- Finger knob for the screw that fixes a clamp to a stand rod; 30,000 needed a year.
- Datum: the knob's foot, z = 0, z towards the user.
- It is joined for good to a steel shank, 6 mm thick, whose knurled 8 mm head lies from z 5 to 8.5. The shank's thread ends at z −0.6, with plain metal above.
- The foot may come to rest on a round boss, 11.3 mm across at its top with a 7.5 mm countersunk mouth, on a frame 32 mm wide. The knob should stay within that width.
- Fingers turn it with up to 1 N m, sometimes wet or gloved.
- Wiped with water or 70% ethanol, 5 to 40 °C; never autoclaved.

Moulding ABS straight over the shank's head makes the joint in the same shot. The knurl takes the torque, and the plastic under the head keeps the knob on.

The rim is 22.5 mm across, so 1 N m needs about 90 N at the fingertips. Thirty flutes, about 0.4 mm deep, help wet fingers. They run along the mould's pull and open at the rim's underside, so they need no slides.

Thick plastic would sink, so the rim is cored from below by a ring groove 2.5 mm deep, and the top is dished. About 2.7 mm is left round the head and 2.9 to 3 mm over it.

The neck narrows to 10.5 mm at the foot, which lands on the boss outside its countersink. A recess in the foot, 8.2 mm across and 1.8 deep, lets the mould close on the plain part of the shank instead of on its thread.

The model, in OpenSCAD:

```openscad
/* Knob. */

$fn = 120;

DRAFT = 2;
SCREW_D = 6;
SCREW_PITCH = 1;
KNOB_D = 22.5;
KNOB_H = 12.5;
KNOB_RIM_H = 6;
KNOB_LIP = 1.2;
NECK_D = 13;
NECK_FOOT_D = 10.5;
NECK_FOOT_H = 1.5;
DISH_D = 15;
DISH_H = 1.5;
DISH_DOME = 0.5;
FLUTES = 30;
FLUTE_D = 2.4;
FLUTE_DEPTH = 0.6;
KNOB_POCKET_D = 17;
KNOB_POCKET_H = 2.5;
SHANK_L = 23.5;
HEAD_Z = 5;
HEAD_D = 8;
HEAD_H = 3.5;
RECESS_D = 8.2;
RECESS_H = 1.8;

ARC_STEPS = 6;

function unit(v) = v / norm(v);

// The arc of radius r that rounds corner p between its neighbours a and b.
function corner(a, p, b, r) =
    let (u = unit(a - p), v = unit(b - p),
         half = acos(u * v) / 2,
         centre = p + unit(u + v) * r / sin(half),
         start = p + u * r / tan(half) - centre,
         from = atan2(start.y, start.x),
         sweep = sign(cross(v, u)) * (180 - 2 * half))
    [for (i = [0:ARC_STEPS])
        let (angle = from + sweep * i / ARC_STEPS)
        centre + r * [cos(angle), sin(angle)]];

// A polygon of [x, y, corner radius] points.
module rounded_polygon(points) {
    n = len(points);
    xy = [for (p = points) [p.x, p.y]];
    polygon([for (i = [0:n - 1])
        each points[i].z > 0
            ? corner(xy[(i + n - 1) % n], xy[i], xy[(i + 1) % n], points[i].z)
            : [xy[i]]]);
}

// A round pin raised from z = 0 with draft.
module pin(d, height, draft = DRAFT) {
    cylinder(h = height, r1 = d / 2, r2 = d / 2 - height * tan(draft));
}

module shank() {
    r = SCREW_D / 2;
    point = SCREW_PITCH / 2;
    top = HEAD_Z + HEAD_H;
    rotate_extrude()
        rounded_polygon([
            [0, -SHANK_L, 0],
            [r - point, -SHANK_L, 0],
            [r, point - SHANK_L, 0],
            [r, HEAD_Z, 0],
            [HEAD_D / 2, HEAD_Z, 0.4],
            [HEAD_D / 2, top, 0.4],
            [0, top, 0]
        ]);
}

// The knob before the shank's room is taken out.
module knob_blank() {
    r = KNOB_D / 2;
    under = KNOB_H - KNOB_RIM_H;
    lean = tan(DRAFT);
    pocket = under + KNOB_POCKET_H;
    edge = 0.5;

    // The dome in the dish is an arc, level at the axis.
    dome_r = (pow(DISH_D / 2, 2) + pow(DISH_DOME, 2)) / (2 * DISH_DOME);
    dome_z = KNOB_H - DISH_H + DISH_DOME - dome_r;
    dome_angle = asin(DISH_D / 2 / dome_r);
    dome = [for (i = [ARC_STEPS - 1:-1:0])
        let (angle = dome_angle * i / ARC_STEPS)
        [dome_r * sin(angle), dome_z + dome_r * cos(angle), 0]];

    difference() {
        rotate_extrude()
            rounded_polygon(concat([
                [0, RECESS_H, 0],
                [RECESS_D / 2 - RECESS_H * lean, RECESS_H, edge],
                [RECESS_D / 2, 0, edge],
                [NECK_FOOT_D / 2, 0, edge],
                [NECK_D / 2, NECK_FOOT_H, edge],
                [NECK_D / 2 + (pocket - NECK_FOOT_H) * lean, pocket, edge],
                [KNOB_POCKET_D / 2, pocket, edge],
                [KNOB_POCKET_D / 2 + KNOB_POCKET_H * lean, under, edge],
                [r - KNOB_RIM_H * lean, under, edge],
                [r, KNOB_H - KNOB_LIP, 0],
                [r - KNOB_LIP, KNOB_H, edge],
                [DISH_D / 2, KNOB_H - DISH_H, edge]
            ], dome));
        for (i = [0:FLUTES - 1])
            rotate([0, 0, i * 360 / FLUTES])
                translate([r + FLUTE_D / 2 - FLUTE_DEPTH, 0, under])
                    pin(FLUTE_D, KNOB_RIM_H - KNOB_LIP - 0.2, $fn = 48);
    }
}

difference() {
    knob_blank();
    shank();
}
```
